The frame joins everything on a small guarded quadcopter. Origin: centre axis at floor level, x forward, mm.

- Motors at (±41, ±41): 18.9 bases at z 44.4, four M2 threads on a 12 circle, air-cooled from below. Their leads end in 6.6 × 2.6 plugs.
- Legs bolt on under the motors at z 40, with 6.85 spigots.
- Controller board: 41 square, underside z 45.4, 1.4 thread-forming screws on a 34 square, a 3 mm key hole at (0, -6.3). Motor headers lie 20 out on the diagonals; a central 17 × 5 battery plug is screwed down at ±(4.2, 5.4).
- Cover: 44.6 square, above z 48; a key 3.4 wide in the middle of its rear edge reaches down to z 46.6.
- Speaker screws: above the board at (0, ±14.4), driven from below with the battery off.
- Camera lead: three 0.6 wires side by side, on the centre line from the front. A silicone sleeve ties them to the tip of the frame's keel bar at x 44.5, and they enter the tray over its front edge, under the cover.
- Guard pads at (±71.5, ±71.5), z 54, with 3.4 spigots and 1.7 thread-forming screws from below.
- Battery case: 66.4 × 22, top at z 42. It has latch windows 8 wide, upper edge z 38.8, and locating holes of 3.8 at (±16, 5.5).
- Blades sweep 66 across, above z 55.5.
- Load: 20 N down on any guard pad.
- 20,000 a year.

The frame has to hold four motors, a board and a battery in line and carry 20 N at its far corners. I mould it in PA6-GF30 by straight pull, so every wall drafts up or down; only edges less than 3 mm high stay straight.

- **Tray:** 44.2 mm square with 1.2 mm walls, around the board. Its floor has openings for the plugs.
- **Arms:** channels 5.8 mm wide, open below. The 3.6 mm room inside takes the motor leads. Two 1.25 mm braces flank each arm.
- **Motor seats:** cups with four bosses that lift the motor 3.2 mm off the floor, so air reaches it through two windows.
- **Struts:** 2.1 mm thick, rising to the guard pads. If one takes all 20 N, the stress where its root flare ends is 592 N mm / 12.4 mm³ = 48 MPa, against about 105 MPa for the conditioned resin.
- **Battery:** two fences guide the case, two pegs centre it, and square barbs hold it. Windows in the floor above the barbs let the mould form them without slides.

The model, in CadQuery:

```python
"""Frame."""

import cadquery as cq
from math import atan2, cos, degrees, radians, sin, sqrt, tan

MOTOR_PITCH = 82
MOTOR_XY = MOTOR_PITCH / 2
MOTOR_R = MOTOR_XY * sqrt(2)
ARM_ANGLES = (45, 135, 225, 315)  # front left, rear left, rear right, front right
WALL, INNER_R = 1.2, 0.4
RIB_DRAFT = 0.6
SHUT_OFF = 4  # lean of faces where the mould's halves close on each other
SMALL_PILOT = 1.1
SCREW_CLEAR = 2
SPIGOT_SEAT_D = 3.6
M2_CLEAR = 2.3
FRAME_TOP = 48
SEAT_Z, SEAT_D, SEAT_BORE = 40, 21.2, 19.2
SEAT_HOLE_D, MOTOR_BOSS_D = 7, 4.2
AIR_R, AIR_WINDOW = 6.8, (3.4, 3.8)  # cooling air for the windings, through seat and leg
ARM_W, ARM_ROOM, ARM_FROM, ARM_ROOM_FROM = 5.8, 3.6, 27, 30.4
WIRE_SLOT_W, WIRE_SLOT_TOP = 4, 42.2
BRACE_T, BRACE_ROOT, BRACE_END = 1.25, (17, 13.3), (52.4, 8)
STRUT_T = 2.1
STRUT_FLARE = ((9.9, 3.6), (13.6, STRUT_T / 2))
PADDLE_Z, PADDLE_TOP, PADDLE_W = 52, 54, 7.4
STRUT_SIDE = ((10, FRAME_TOP), (10, 41.5), (36, 50.2), (39.5, PADDLE_Z), (39.5, PADDLE_TOP), (34, PADDLE_TOP))
PADDLE_PLAN = ((34, STRUT_T / 2), (35.4, STRUT_T / 2), (40, PADDLE_W / 2), (45.5, PADDLE_W / 2), (51.6, 0))
PADDLE_BLEND, PADDLE_TIP_R = 4, 1.3
CORNER_SCREW_R, CORNER_SPIGOT_H = 43.2, 0.8
TRAY_W, TRAY_Z, TRAY_CORNER = 44.2, 42, 2.5
COVER_SCREW_PITCH = 34
TRAY_BOSS_D = 3.6
ROOT_RIB_FROM, ROOT_RIB_Z = 22.4, 39  # the arm's walls run on under the tray
VENT_Y, VENT = 15, (12, 4.8)  # also the driver's way to the speaker screws
KEEL_W, KEEL_Z, KEEL_TOP, KEEL_FRONT, KEEL_REAR = 3.3, 43.2, 45, 44.5, 31.8
KEEL_SLOT_W, KEEL_SLOT_FROM, KEEL_SLOT_TO = 1.7, 28.5, 35.6
KEEL_ARROW_X, KEEL_ARROW_R = 26.8, 1.2
KEY_PIN_AT, KEY_PIN_D = (0, -6.3), 2.6  # lets the speed controller board in one way only
FENCE_Y, FENCE_T, FENCE_L, FENCE_Z, FENCE_GUSSET_X = 11.2, 1.4, 26, 34, 8  # guide the battery case and brace it across
BARB_Y, BARB_Z, BARB_W = 10, 38.6, 7  # square-topped, 0.9 deep in the windows of the case's tongues
GUIDE_AT, GUIDE_D, GUIDE_Z = (16, 5.5), 3.6, 36  # two pegs centre the pack before the pins touch, and stop a reversed one
LEAD_NOTCH_W, KEY_NOTCH_W, LEAD_NOTCH_Z = 2.4, 4, 45.4  # in front; behind, where the cover's key drops in
ESC_Z = 45.4
PHASE_R = 20
MOTOR_PLUG = (6.6, 2.6)
CASE_L = 66.4
CONNECTOR = (17, 5)
CONNECTOR_EAR_AT = (4.2, 5.4)
MOTOR_Z = 44.4
MOTOR_PCD = 12


def lean(height, draft):
    return abs(height) * tan(radians(draft))


def level(z):
    return cq.Workplane("XY", origin=(0, 0, z))


def pin(d, z0, z1, draft=RIB_DRAFT, at=((0, 0),)):
    """A boss or cored hole at each point, d across at z0 and narrowing toward z1."""
    cone = cq.Solid.makeCone(
        d / 2, d / 2 - lean(z1 - z0, draft), abs(z1 - z0), cq.Vector(0, 0, z0), cq.Vector(0, 0, z1 - z0)
    )
    return cq.Workplane("XY").pushPoints(list(at)).eachpoint(lambda place: cone.moved(place))


def rod(d, z0, z1, x):
    return level(z0).center(x, 0).circle(d / 2).extrude(z1 - z0)


def block(size, z0, z1, at=(0, 0), draft=RIB_DRAFT, corner=0, turn=0):
    """A drafted block, of that size at z0 and narrowing toward z1."""
    sections = []
    for z, less in ((z0, 0), (z1, lean(z1 - z0, draft))):
        section = cq.Sketch().rect(size[0] - 2 * less, size[1] - 2 * less)
        if corner:
            section = section.vertices().fillet(corner - less)
        place = cq.Location(cq.Vector(at[0], at[1], z), cq.Vector(0, 0, 1), turn)
        sections.append(section.moved(place))
    return cq.Workplane("XY").placeSketch(*sections).loft(ruled=True)


def pocket(size, mouth, floor, corner):
    """A drafted pocket, rounded at its floor."""
    body = block(size, mouth, floor, corner=corner)
    return body.faces(">Z" if floor > mouth else "<Z").edges().fillet(INNER_R)


def outline(points, plane="XZ"):
    return cq.Workplane(plane).polyline(points).close()


def section(points, z):
    return cq.Sketch().polygon([*points, points[0]]).moved(cq.Location(cq.Vector(0, 0, z)))


def windows(size, y, z, corner):
    """Two rounded openings through a wall, at y and -y."""
    return (
        level(z)
        .pushPoints([(0, y), (0, -y)])
        .box(*size, WALL, centered=(True, True, False))
        .edges("|Z")
        .fillet(corner)
    )


def arms(part):
    """A copy of the part at each arm."""
    return (
        cq.Workplane("XY")
        .polarArray(0, ARM_ANGLES[0], 360, len(ARM_ANGLES))
        .eachpoint(lambda place: part.val().moved(place))
    )


def wire_channel():
    """The room under an arm, and a slot from there to the seat's middle hole: the motor's plug drops through that, and its leads slide along the slot."""
    wall, hole = MOTOR_R - SEAT_D / 2, MOTOR_R - SEAT_HOLE_D / 2 + 1.2
    room = block((wall - ARM_ROOM_FROM, ARM_ROOM), ROOT_RIB_Z - 1, FRAME_TOP - WALL, ((wall + ARM_ROOM_FROM) / 2, 0))
    slot = block((hole - wall + 0.6, WIRE_SLOT_W), SEAT_Z, WIRE_SLOT_TOP, ((hole + wall - 0.6) / 2, 0), SHUT_OFF)
    return room.union(slot)


def make_strut():
    """The strut and its paddle, measured from the motor's axis."""
    sections = []
    for z in (PADDLE_TOP, SEAT_Z):
        half = [(u, v - lean(PADDLE_TOP - z, RIB_DRAFT)) for u, v in (*STRUT_FLARE, (MOTOR_R, STRUT_T / 2))]
        sections.append(section([*half, *((u, -v) for u, v in half[::-1])], z))
    plan = [*((x, -y) for x, y in PADDLE_PLAN[:-1]), *PADDLE_PLAN[::-1]]
    paddle = (
        cq.Sketch()
        .polygon([*plan, plan[0]])
        .vertices("not (<X or >X)")
        .fillet(PADDLE_BLEND)
        .reset()
        .vertices(">X")
        .fillet(PADDLE_TIP_R)
    )
    return (
        outline(STRUT_SIDE)
        .extrude(PADDLE_W / 2, both=True)
        .intersect(cq.Workplane("XY").placeSketch(*sections).loft(ruled=True))
        .union(level(PADDLE_Z).placeSketch(paddle).extrude(PADDLE_TOP - PADDLE_Z))
        .cut(pin(SPIGOT_SEAT_D, PADDLE_TOP, PADDLE_TOP - CORNER_SPIGOT_H, 3, [(CORNER_SCREW_R, 0)]))
        .cut(rod(SCREW_CLEAR, PADDLE_Z, PADDLE_TOP, CORNER_SCREW_R))
    )


def frame_arm():
    motor = [(MOTOR_R, 0)]
    motor_screws = [
        (MOTOR_R + MOTOR_PCD / 2 * cos(radians(a)), MOTOR_PCD / 2 * sin(radians(a))) for a in (45, 135, 225, 315)
    ]
    arm = pin(SEAT_D, FRAME_TOP, SEAT_Z, at=motor)
    arm = arm.union(block((MOTOR_R - ARM_FROM, ARM_W), FRAME_TOP, SEAT_Z, ((MOTOR_R + ARM_FROM) / 2, 0)))
    for side in (1, -1):
        root = cq.Vector(BRACE_ROOT[0], side * BRACE_ROOT[1])
        end = cq.Vector(BRACE_END[0], side * BRACE_END[1])
        run = end - root
        middle = ((root.x + end.x) / 2, (root.y + end.y) / 2)
        arm = arm.union(block((run.Length, BRACE_T), FRAME_TOP, SEAT_Z, middle, turn=degrees(atan2(run.y, run.x))))
    return (
        arm.union(make_strut().translate((MOTOR_R, 0, 0)))
        .cut(pin(SEAT_BORE, FRAME_TOP, SEAT_Z + WALL, at=motor))
        .cut(rod(SEAT_HOLE_D, SEAT_Z, SEAT_Z + WALL, MOTOR_R))
        .cut(windows(AIR_WINDOW, AIR_R, SEAT_Z, 1.2).translate((MOTOR_R, 0, 0)))
        .union(pin(MOTOR_BOSS_D, SEAT_Z + WALL, MOTOR_Z, at=motor_screws))
        .cut(pin(M2_CLEAR + 0.1, MOTOR_Z, SEAT_Z, at=motor_screws))
        # a rib that ties the strut's root to the floor
        .union(block((5.6, 1), SEAT_Z + WALL, MOTOR_Z - 0.3, (MOTOR_R + SEAT_BORE / 2 - 2.5, 0)))
        .cut(wire_channel())
    )


def keel(reach):
    """Half of the keel bar."""
    start = TRAY_W / 2 - WALL / 2
    height = KEEL_TOP - KEEL_Z
    bar = level(KEEL_Z).center((start + reach) / 2, 0).rect(reach - start, KEEL_W).extrude(height)
    if reach > KEEL_SLOT_TO:
        slot = (
            level(KEEL_Z)
            .center((KEEL_SLOT_FROM + KEEL_SLOT_TO) / 2, 0)
            .rect(KEEL_SLOT_TO - KEEL_SLOT_FROM, KEEL_SLOT_W)
            .extrude(height)
        )
        arrow = level(KEEL_TOP).center(KEEL_ARROW_X, 0).polygon(3, 2 * KEEL_ARROW_R).extrude(-0.25)
        bar = bar.cut(slot).cut(arrow)
    return bar


def barb_window():
    """The room over the left barb, up through the tray's floor."""
    face = FENCE_Y + lean(TRAY_Z - FENCE_Z, RIB_DRAFT)
    sections = []
    for z in (BARB_Z, TRAY_Z + WALL):
        more = lean(z - BARB_Z, 4)
        half, back = BARB_W / 2 + more, face + lean(z - BARB_Z, RIB_DRAFT)
        sections.append(section([(half, BARB_Y - more), (half, back), (-half, back), (-half, BARB_Y - more)], z))
    return cq.Workplane("XY").placeSketch(*sections).loft(ruled=True)


def fence():
    """The left fence, flared at its foot, with its barb and two gussets to the tray's side."""
    slope, back, half = lean(TRAY_Z - FENCE_Z, RIB_DRAFT), FENCE_Y + FENCE_T, FENCE_L / 2
    profile = [(FENCE_Y, TRAY_Z), (FENCE_Y + 0.75 * slope, FENCE_Z + 2), (back - slope - 0.5, FENCE_Z), (back - slope, FENCE_Z), (back, TRAY_Z)]
    front = [(half, TRAY_Z), (half - 0.3, FENCE_Z + 3), (half - 3, FENCE_Z), (3 - half, FENCE_Z), (0.3 - half, FENCE_Z + 3), (-half, TRAY_Z)]
    barb = [(BARB_Y, BARB_Z), (BARB_Y, BARB_Z - 0.5), (FENCE_Y + 0.75 * slope, FENCE_Z + 2), (FENCE_Y + 0.5, FENCE_Z + 2), (FENCE_Y + 0.5, BARB_Z)]
    side = TRAY_W / 2 - WALL / 2
    gusset = (
        outline([(back - 0.5, TRAY_Z), (back - 0.5, FENCE_Z + 1.5), (side - 1, SEAT_Z), (side, SEAT_Z), (side, TRAY_Z)], "YZ")
        .extrude(WALL, both=True)
        .intersect(block((WALL, 2 * TRAY_W), TRAY_Z, FENCE_Z))
    )
    return (
        outline(profile, "YZ")
        .extrude(half, both=True)
        .intersect(outline(front).extrude(TRAY_W, both=True))
        .union(outline(barb, "YZ").extrude(BARB_W / 2, both=True))
        .union(gusset.translate((FENCE_GUSSET_X, 0, 0)))
        .union(gusset.translate((-FENCE_GUSSET_X, 0, 0)))
    )


def arm_root():
    """The arm's two walls, carried on under the tray's corner."""
    return (
        outline([(ROOT_RIB_FROM, TRAY_Z), (ROOT_RIB_FROM + 3, ROOT_RIB_Z), (ARM_ROOM_FROM + 2, ROOT_RIB_Z), (ARM_ROOM_FROM + 8, SEAT_Z), (ARM_ROOM_FROM + 8, TRAY_Z)])
        .extrude(ARM_W, both=True)
        .intersect(block((2 * MOTOR_R, ARM_W), FRAME_TOP, ROOT_RIB_Z))
    )


def half_turn(part):
    return part.rotate((0, 0, 0), (0, 0, 1), 180)


def make_frame():
    floor, inside = TRAY_Z + WALL, (TRAY_W - 2 * WALL,) * 2
    # the tray's wall is as deep as the arms, but for the room of the battery case
    case_room = outline([(FENCE_Y + 1, TRAY_Z), (FENCE_Y + 6, SEAT_Z - 0.1), (-FENCE_Y - 6, SEAT_Z - 0.1), (-FENCE_Y - 1, TRAY_Z)], "YZ")
    frame = (
        block((TRAY_W,) * 2, FRAME_TOP, SEAT_Z, corner=TRAY_CORNER)
        .union(arms(frame_arm()))
        .cut(pocket(inside, SEAT_Z - 1, TRAY_Z, TRAY_CORNER - WALL))
        .cut(case_room.extrude(CASE_L / 2 + 5, both=True))
        .union(arms(arm_root()))
        .cut(arms(wire_channel()))
        .cut(arms(block((2 * ARM_ROOM_FROM + 1, ARM_ROOM), ROOT_RIB_Z - 1, TRAY_Z)))
        .union(keel(KEEL_FRONT))
        .union(half_turn(keel(KEEL_REAR)))
        .cut(pocket(inside, FRAME_TOP, floor, TRAY_CORNER - WALL))
    )

    left_fence, left_window = fence(), barb_window()
    frame = frame.union(left_fence).union(half_turn(left_fence)).cut(left_window).cut(half_turn(left_window))

    cover_screws = [(x * COVER_SCREW_PITCH / 2, y * COVER_SCREW_PITCH / 2) for x in (1, -1) for y in (1, -1)]
    guide_pegs = [GUIDE_AT, (-GUIDE_AT[0], GUIDE_AT[1])]
    frame = (
        frame.union(pin(TRAY_BOSS_D, floor, ESC_Z, at=cover_screws))
        .cut(pin(SMALL_PILOT + 0.04, ESC_Z, TRAY_Z, at=cover_screws))
        .union(pin(KEY_PIN_D, floor, PADDLE_TOP, at=[KEY_PIN_AT]))
        .union(pin(GUIDE_D, TRAY_Z, GUIDE_Z + 1.4, at=guide_pegs))
        .union(pin(GUIDE_D - 2 * lean(TRAY_Z - GUIDE_Z - 1.4, RIB_DRAFT), GUIDE_Z + 1.4, GUIDE_Z, 38, guide_pegs))
        .cut(pin(GUIDE_D - 2, floor, GUIDE_Z + 2, at=guide_pegs))
    )

    connector = (
        level(TRAY_Z)
        .box(CONNECTOR[0] + 0.4, CONNECTOR[1] + 0.4, WALL, centered=(True, True, False))
        .edges("|Z")
        .fillet(1.2)
    )
    connector_ears = (
        level(TRAY_Z)
        .pushPoints([CONNECTOR_EAR_AT, (-CONNECTOR_EAR_AT[0], -CONNECTOR_EAR_AT[1])])
        .circle(M2_CLEAR / 2)
        .extrude(WALL)
    )
    motor_plugs = (
        level(TRAY_Z)
        .polarArray(PHASE_R, ARM_ANGLES[0], 360, len(ARM_ANGLES))
        .slot2D(MOTOR_PLUG[0] + 0.6, MOTOR_PLUG[1] + 0.6, 90)
        .extrude(WALL)
    )
    frame = frame.cut(connector).cut(connector_ears).cut(motor_plugs).cut(windows(VENT, VENT_Y, TRAY_Z, 1))

    for side, width in ((1, LEAD_NOTCH_W), (-1, KEY_NOTCH_W)):
        frame = frame.cut(block((2 * WALL, width), FRAME_TOP, LEAD_NOTCH_Z, (side * (TRAY_W - WALL) / 2, 0), 3))
    return frame


result = make_frame()
```
